Cast covers close both sides of a robot's shoulder housing, and each needs a seal against grinding dust and spatter smoke. 120 seals a year.

The housing's flat rim follows a line drawn taut round four circles, given as x, z, radius from the waist axis and the robot's mounting plane: 58, 198, 10.2; 75, 330, 62.7; −26, 238, 29.7; −34, 208, 21.7. The rim is 4.5 mm wide. Screw bosses of 5.6 mm radius join it at (108, 377), (60, 194), (−50, 209) and (−3, 318). Round each M4 screw lies a washer 8 mm across and 1 mm thick, which sets the gap between cover and housing. The washers should stay put when the cover is off.

The cover presses with only four screws on a long rim, so the seal has to be soft. I use self-adhesive closed-cell rubber foam, 1.5 mm thick. The washers stop the cover at 1 mm, so the foam is squeezed by a third, however hard the screws are pulled.

It is cut flat from sheet. Only one face sticks and the shape is not symmetrical, so the housing's two sides take opposite hands: 60 seals a year have the adhesive on one face, and 60 on the other. The outer edge stays 0.2 mm inside the rim, which leaves it a little room to spread, and the band is 4.3 mm wide, as much as the rim offers. At each screw it widens to a 6 mm radius, over the boss. Where the opening would leave a slit narrower than 2 mm between boss and rim, the foam is left whole.

The screw holes are 7.6 mm, 0.4 mm less than the washers, so the foam grips them when the cover comes off.

At (−3, 318) a closed hole would leave only 0.4 mm of foam to the outer edge, a strip that tears in cutting. So that hole is opened to the edge with a slot 4 mm wide. The foam beside the slot is 1 mm wide and still holds the washer round four fifths of its edge, and the seal runs past on the inside, 2.2 mm wide, with 1.8 mm of that on the boss.

The part in CadQuery (millimetres):

```python
"""Turret gasket, drawn flat: the brief's z runs along y here, and the foam's thickness along z."""

import math
import cadquery as cq

GASKET_SHEET = 1.5
DRAFT = 1
WALL = 4.5
SHOULDER_X, SHOULDER_Z = 75, 330
CHEEK_OUT = 105
CHEEK = [(58, 198, 12), (SHOULDER_X, SHOULDER_Z, 64.5), (-26, 238, 31.5), (-34, 208, 23.5)]
TURRET_SCREWS = [(108, 377), (60, 194), (-50, 209), (-3, 318)]
SCREW = 4


def polar(r, angle):
    return r * math.cos(math.radians(angle)), r * math.sin(math.radians(angle))


def side_normals(corners):
    """The outward angle of each straight side, from its corner to the next."""
    normals = []
    for (x0, y0, r0), (x1, y1, r1) in zip(corners, corners[1:] + corners[:1]):
        heading = math.degrees(math.atan2(y1 - y0, x1 - x0))
        normals.append(heading - math.degrees(math.acos((r0 - r1) / math.hypot(x1 - x0, y1 - y0))))
    return normals


def outline(corners, inset=0):
    """The outline drawn taut round corner circles (x, y, radius), set in by inset."""
    normals = side_normals(corners)
    arcs = []
    for k, (x, y, r) in enumerate(corners):
        first, sweep = normals[k - 1], (normals[k] - normals[k - 1]) % 360
        offsets = [polar(r - inset, first + sweep * share) for share in (0, 0.5, 1)]
        arcs.append([(x + dx, y + dy) for dx, dy in offsets])
    shape = cq.Workplane("XY").moveTo(*arcs[0][0])
    for arc, following in zip(arcs, arcs[1:] + arcs[:1]):
        shape = shape.threePointArc(arc[1], arc[2]).lineTo(*following[0])
    return shape.close()


LEAN = math.tan(math.radians(DRAFT))


def washer_hole(screw):
    """The foam grips each spacer washer."""
    return 2 * screw - 0.4


# A closed hole at the last screw would leave 0.4 of foam to the edge, so a slot of this width opens it
EDGE_SLOT = 4
edge_slot = (
    cq.Workplane("XY")
    .box(10, EDGE_SLOT, GASKET_SHEET, centered=(False, True, False))
    .rotate((0, 0, 0), (0, 0, 1), side_normals(CHEEK)[1])
    .translate((*TURRET_SCREWS[-1], 0))
)

screw_pads = cq.Workplane("XY").pushPoints(TURRET_SCREWS).circle(SCREW + 2).extrude(GASKET_SHEET)
opening = (
    outline(CHEEK, LEAN * CHEEK_OUT + WALL)
    .extrude(GASKET_SHEET)
    .cut(screw_pads)
    .faces(">Z")
    .wires()
    .toPending()
    .offset2D(-1)
    .offset2D(1)
    .extrude(-GASKET_SHEET, combine=False)
)
washer_holes = (
    cq.Workplane("XY").pushPoints(TURRET_SCREWS).circle(washer_hole(SCREW) / 2).extrude(GASKET_SHEET)
)

result = (
    outline(CHEEK, LEAN * CHEEK_OUT + 0.2)
    .extrude(GASKET_SHEET)
    .cut(opening)
    .cut(washer_holes)
    .cut(edge_slot)
)
```
